A pick-up tower rides sideways on a rail and is pulled by a rodless cylinder beside it. The foot ties them together.

Datum: centre of the rail carriage's top; x along the rail, y across it.

- Carriage: four M3 threads on a 20 mm square.
- Cylinder slider: same height, two M4 threads at x = ±15, y = 24.
- Tower post: stands on the foot over x = -34 to -22, y = 36 to 104, and can be tapped from below. The tower weighs 1.3 kg.
- The post's lifting slide dips 23 mm below the datum within x = -20 to 18, y = 39 to 101; keep clear.
- At the -x end of the travel a fixed upright stands beside the foot, over x = -51 to -36, y = -80 to -2; keep clear.
- Vacuum valve: 0.06 kg, stands on top over x = 48 to 74, y = 35 to 69, with two M3 screws at x = 54, y = 41 and 63.
- Travel 150 mm at 200 mm/s, indoors; 24 a year.

Carriage and slider are level, so one flat 10 mm plate of 6061-T6 spans both. From it one arm runs out under the post and another carries the valve. The space between them stays open for the slide that dips through, with 6 mm to spare at the inner edge.

The post's arm is the weak place. Only as wide as the post, it would be a 12 x 10 mm bar that twists whenever the tower starts or stops. An 18 mm wing on the free side makes it 30 mm wide at the root, about four times as stiff in twist. The wing starts only at y = 10, to pass the upright, and tapers off toward the tip, where less is needed.

Post screws enter from below and sink 4.5 mm. The M3 screws into the carriage sink 5 mm and clamp the other 5. Inside corners have 5.5 mm radii for an ordinary cutter, and the outline is milled in one setting.

The part in build123d (millimetres):

```python
"""Tower foot. The brief's datum, the centre of the carriage's top, lies at x = 43, y = -476, z = 131 here; the axes run the same way."""

import math
from itertools import product as every
from typing import NamedTuple
from build123d import *

X, Y, Z = Vector(1, 0, 0), Vector(0, 1, 0), Vector(0, 0, 1)
CUT = Mode.SUBTRACT
STANDING = (Align.CENTER, Align.CENTER, Align.MIN)
PITCH = {3: 0.5, 4: 0.7, 5: 0.8, 6: 1, 8: 1.25, 10: 1.5}
TAP_DRILL = {3: 2.5, 4: 3.3, 5: 4.2, 6: 5, 8: 6.8, 10: 8.5}
CLEARANCE = {3: 3.4, 4: 4.5, 5: 5.5, 6: 6.6, 8: 9, 10: 11}
COUNTERBORE = {3: 6.5, 4: 8, 5: 10, 6: 11, 8: 15, 10: 18}
SCREW_LENGTHS = (6, 8, 10, 12, 16, 20, 25, 30, 35, 40)


class Span:
    """The room of a piece in the frame of its unit: from and to along x, y and z."""

    def __init__(self, x, y, z):
        self.x, self.y, self.z = x, y, z
        (self.x0, self.x1), (self.y0, self.y1), (self.z0, self.z1) = x, y, z
        self.xm, self.ym, self.zm = (sum(ends) / 2 for ends in (x, y, z))
        self.dx, self.dy, self.dz = (high - low for low, high in (x, y, z))


def about(middle, width):
    return (middle - width / 2, middle + width / 2)


def beyond(face, thickness):
    return tuple(sorted((face, face + thickness)))


def grid(*places):
    return list(every(*(p if isinstance(p, (tuple, list, range)) else [p] for p in places)))


def seat(origin, z_dir=Z, x_dir=None):
    return Plane(origin=origin, z_dir=z_dir, x_dir=x_dir).location


def point(place, at):
    return (place * Location(at)).position


def heading(place, way):
    return point(place, way) - place.position


class Screws(NamedTuple):
    """A screwed joint. Its points lie in the face between the pieces, and way leads from there to the heads."""

    d: int
    length: int
    way: Vector
    points: list
    thick: float
    sink: float
    standard: str

    @property
    def bite(self):
        return self.length - self.thick + self.sink

    def at(self, *places):
        return self._replace(way=heading(places[0], self.way), points=[point(place, p) for place in places for p in self.points])


def screws(d, way, thick, points, sink=None, bite=None, standard="ISO4762"):
    """The longest stock screw that enters no further than bite; its head lies flush unless sink is given."""
    sink = d + 0.5 if sink is None else sink
    length = max(n for n in SCREW_LENGTHS if n <= thick - sink + (bite or 2.3 * d))
    return Screws(d, length, way, [Vector(p) for p in points], thick, sink, standard)


class Guide(NamedTuple):
    """A miniature profile rail along x on z = 0, with its carriage."""

    width: float
    rail_height: float
    pitch: float
    height: float
    block: tuple
    holes: tuple
    length: float = 0

    def rail_screws(self):
        count = int((self.length - 10) // self.pitch) + 1
        return screws(3, Z, self.rail_height, grid([(k - (count - 1) / 2) * self.pitch for k in range(count)], 0, 0), sink=4.5)

    def block_screws(self, thick, grip):
        return screws(3, Z, thick, grid(about(0, self.holes[0]), about(0, self.holes[1]), self.height), thick - grip, 3)


GUIDE_12 = Guide(12, 8, 25, 13, (34.7, 27), (15, 20))
CROSS_GUIDE = GUIDE_12._replace(length=200, block=(45.4, 27), holes=(20, 20))
SOLENOID = Span(about(0, 34), about(0, 26), (0, 24))
SOLENOID_SCREWS = screws(3, Z, SOLENOID.dz, grid(about(0, 22), -7, 0), bite=5)
BASE = Span((-84, 285), (-556, -235), (0, 15))
STAGE = Span(about(165, 60), beyond(-560, 230), beyond(BASE.z1, 45))  # ball-screw stage of the feed
STAGE_BLOCK = Span(about(STAGE.xm, 40), beyond(STAGE.y0 + 14, 56), (BASE.z1 + 10, 62))
CROSS_BEAM = Span((-62, 222), (-482, -470), (STAGE_BLOCK.z1, 118))
CROSS_RANGE, CROSS_X = (-60, 90), 43
CROSS_RAIL = Location((CROSS_X + sum(CROSS_RANGE) / 2, CROSS_BEAM.ym, CROSS_BEAM.z1))
CROSS_BLOCK = Location((CROSS_X, CROSS_BEAM.ym, CROSS_BEAM.z1))
RODLESS = Span(about(CROSS_RAIL.position.X, 240), beyond(CROSS_BEAM.y1, 30), beyond(CROSS_BEAM.z1, -30))
RODLESS_SLIDER = Span(about(CROSS_X, 50), (-461, -443), beyond(CROSS_BEAM.z1, CROSS_GUIDE.height))
TOWER_FOOT, TOWER_WING = Span((9, 77), (-492, -372), beyond(RODLESS_SLIDER.z1, 10)), 18
CROSS_BLOCK_SCREWS = CROSS_GUIDE.block_screws(TOWER_FOOT.dz, 5).at(CROSS_BLOCK)
SLIDER_SCREWS = screws(4, Z, TOWER_FOOT.dz, grid(about(CROSS_X, 30), RODLESS_SLIDER.ym, TOWER_FOOT.z0), bite=7)
TOWER_POST = Span(beyond(TOWER_FOOT.x0, 12), (RODLESS.y1, TOWER_FOOT.y1), (TOWER_FOOT.z1, 280))
TOWER_POST_SCREWS = screws(4, -Z, TOWER_FOOT.dz, grid(TOWER_POST.xm, about(TOWER_POST.ym, 40), TOWER_FOOT.z1))
TOWER_GUARD = Span((TOWER_POST.x0, 77), (TOWER_POST.y0 - 3, -386), (143, TOWER_POST.z1))
VACUUM_VALVE, VALVE_WING = Location((104, -424, TOWER_FOOT.z1), (0, 0, -90)), Span((80, 120), (-449, -403), TOWER_FOOT.z)


def plane(axis, level):
    """Its coordinates are the other two of x, y, z, in that order."""
    return Plane.YZ.offset(level) if axis == X else Plane.XZ.offset(-level) if axis == Y else Plane.XY.offset(level)


def profile(axis, span, corners, mode=Mode.ADD):
    """An outline drawn along the axis; a third number at a corner is its radius."""
    with BuildSketch(plane(axis, span[0])) as outline:
        Polygon(*[c[:2] for c in corners], align=None)
        for u, v, radius in (c for c in corners if len(c) == 3 and c[2]):
            fillet(outline.vertices().sort_by_distance((u, v, 0))[0], radius)
    extrude(outline.sketch, span[1] - span[0], dir=axis, mode=mode)


def drilled(points, way, d, depth):
    with Locations(*[seat(p, way) for p in points]):
        Cylinder(d / 2, depth, align=STANDING, mode=CUT)


def lead_in(points, way, d, size=0.5):
    with Locations(*[seat(p, way) for p in points]):
        Cone(d / 2 + size, d / 2, size, align=STANDING, mode=CUT)


def clearance(*joints):
    """The holes of these joints in the piece that is clamped."""
    for j in joints:
        tops = [p + j.way * j.thick for p in j.points]
        drilled(j.points, j.way, CLEARANCE[j.d], j.thick)
        if j.sink:
            drilled(tops, -j.way, COUNTERBORE[j.d], j.sink)
        if j.standard == "ISO10642":
            lead_in(tops, -j.way, CLEARANCE[j.d], (2.24 * j.d - CLEARANCE[j.d]) / 2)


def thread_depth(joint):
    return math.ceil(joint.bite + 1.5 * PITCH[joint.d])


def drill_depth(joint):
    return thread_depth(joint) + math.ceil(2 * PITCH[joint.d])


def tapped(*joints, through=None):
    """The threads of these joints: through a wall of that thickness, or blind with the drill's run-out."""
    for j in joints:
        drilled(j.points, -j.way, j.d, through or thread_depth(j))
        if not through:
            drilled(j.points, -j.way, TAP_DRILL[j.d], drill_depth(j))


t, w, edge = TOWER_FOOT, VALVE_WING, TOWER_GUARD.y0
with BuildPart() as foot:
    profile(Z, t.z, [(t.x0, t.y0), (t.x1, t.y0), (w.x1, w.y0), (w.x1, w.y1), (w.x0, w.y1), (w.x0, edge, 5.5), (TOWER_POST.x1, edge, 5.5), (TOWER_POST.x1, t.y1),
                     (t.x0, t.y1), (t.x0 - TOWER_WING, TOWER_POST.ym), (t.x0 - TOWER_WING, CROSS_BEAM.y1 + 4), (t.x0, CROSS_BEAM.y1 + 4, 5.5)])
    clearance(CROSS_BLOCK_SCREWS, SLIDER_SCREWS, TOWER_POST_SCREWS)
    tapped(SOLENOID_SCREWS.at(VACUUM_VALVE), through=t.dz)

result = foot.part
```
